This part closes the top of a medical stand's steel column and carries everything above it. Datum: the tower's middle, front toward -y.

- Below: a square tube, 150 x 150 x 6, centred on (0, 70), to be joined permanently.
- Above, at z = 1252: the arm's round collar, radius 95 about (0, 70), with eight M8 bolts on radius 84.5 at 22.5° + 45° steps. It must go on in one angular position only.
- Screen post at (0, -135): three M6 on radius 23, at 90°, 210° and 330° from +x.
- Handrail feet at x = ±115: M8 at y = -9 and 39.
- Top cover: M5 at (±80, -65).
- Cables: 60 mm way at (0, 70), 24 mm at (0, -83).

The arm brings 1020 N m of overturning moment and 1 kN of weight. Stay within x = ±210 and y = -200 to 180. 250 a year.

All the interfaces lie on two level faces, so a flat plate does the job. I cut it by laser from 20 mm S235, which welds readily to the tube. It must be welded on first; then I drill and tap it in a jig, and ream the two dowel holes to 7.98 mm. The thickness gives the M8 holes 2.5 diameters of thread. The worst collar bolt carries 2 x 1020 / (8 x 0.0845) = 3.0 kN, which is light for an M8.

The outline is a tapered shield: 360 mm wide at the handrail feet, and narrower toward the screen post and the back. It stays inside the room given.

Two 8 mm dowels on the collar's bolt circle, at 0° and 135°, fix its angle. Because they aren't opposite each other, the collar goes on one way only. Their holes are 0.02 mm under size, so the plate keeps the dowels when the collar is lifted off. All threads run right through.

The collar's eight threads are centred only 3 mm outside the tube's faces, so they come out in the weld. Made before welding, they would be closed by the bead; made afterwards, they go through plate and bead. They take about 8 x 8 = 64 mm out of 580 mm of seam. With a 5 mm fillet the arm's moment loads the rest to less than 20 MPa, so the seam can spare it.

The part in OpenSCAD (millimetres):

```openscad
// Column head.

$fn = 96;

COLUMN_Y = 70;  // the tube and the arm's collar stand this far behind the tower's middle
RAIL_BACK_Y = 15;
RAIL_END = 125;
POST_Y = -135;
PLATE_T = 20;
HEAD_PLATE_Z = 1252;
RAIL_FOOT_T = 20;
DOWEL_IN = 8;
SCREEN_CABLE_Y = POST_Y + 52;
HEAD_PLATE_HALF = [[40, -172, 20], [180, -5, 15], [180, 38, 15], [90, 170, 20]];  // x, y, corner radius
eps = 0.3;

// A whole outline from its half at x >= 0.
function both_sides(half) =
    concat(half, [for (k = [len(half) - 1 : -1 : 0]) [-half[k][0], half[k][1], half[k][2]]]);

function spot(c) = [c[0], c[1]];
function unit(v) = v / norm(v);

// The centre of the rounding at p, on the way from a to b, counterclockwise.
function bend_centre(a, p, b, r) =
    let (come = unit(p - a), go = unit(b - p))
    p + (go - come) * r / cross(come, go);

// A convex polygon with rounded corners.
module outline(corners) {
    n = len(corners);
    hull()
        for (k = [0 : n - 1])
            translate(bend_centre(spot(corners[(k + n - 1) % n]), spot(corners[k]),
                                  spot(corners[(k + 1) % n]), corners[k][2]))
                circle(r = corners[k][2]);
}

// A hole through the plate.
module through(d, x, y) {
    translate([x, y, -PLATE_T - eps])
        cylinder(d = d, h = PLATE_T + 2 * eps);
}

// A hole that ends in the drill's point.
module drilled(d, depth) {
    rotate_extrude()
        polygon([[0, eps], [0, -depth - 0.3 * d], [d / 2, -depth], [d / 2, eps]]);
}

module rail_taps() {
    for (s = [1, -1], y = [-24, 24])
        through(8, s * (RAIL_END - RAIL_FOOT_T / 2), RAIL_BACK_Y + y);
}

module post_taps() {
    for (a = [90, 210, 330])
        through(6, 23 * cos(a), POST_Y + 23 * sin(a));
}

module cap_taps() {
    for (x = [-80, 80])
        through(5, x, -65);
}

module collar_taps() {
    for (k = [0 : 7])
        let (a = 22.5 + 45 * k)
            through(8, 84.5 * cos(a), COLUMN_Y + 84.5 * sin(a));
}

// The plate holds its dowels by a press.
module dowel_seats() {
    for (a = [0, 135])
        translate([84.5 * cos(a), COLUMN_Y + 84.5 * sin(a), 0])
            drilled(8 - 0.02, DOWEL_IN + 1);
}

translate([0, 0, HEAD_PLATE_Z])
    difference() {
        translate([0, 0, -PLATE_T])
            linear_extrude(height = PLATE_T)
                outline(both_sides(HEAD_PLATE_HALF));
        through(60, 0, COLUMN_Y);
        through(24, 0, SCREEN_CABLE_Y);
        rail_taps();
        post_taps();
        cap_taps();
        collar_taps();
        dowel_seats();
    }
```
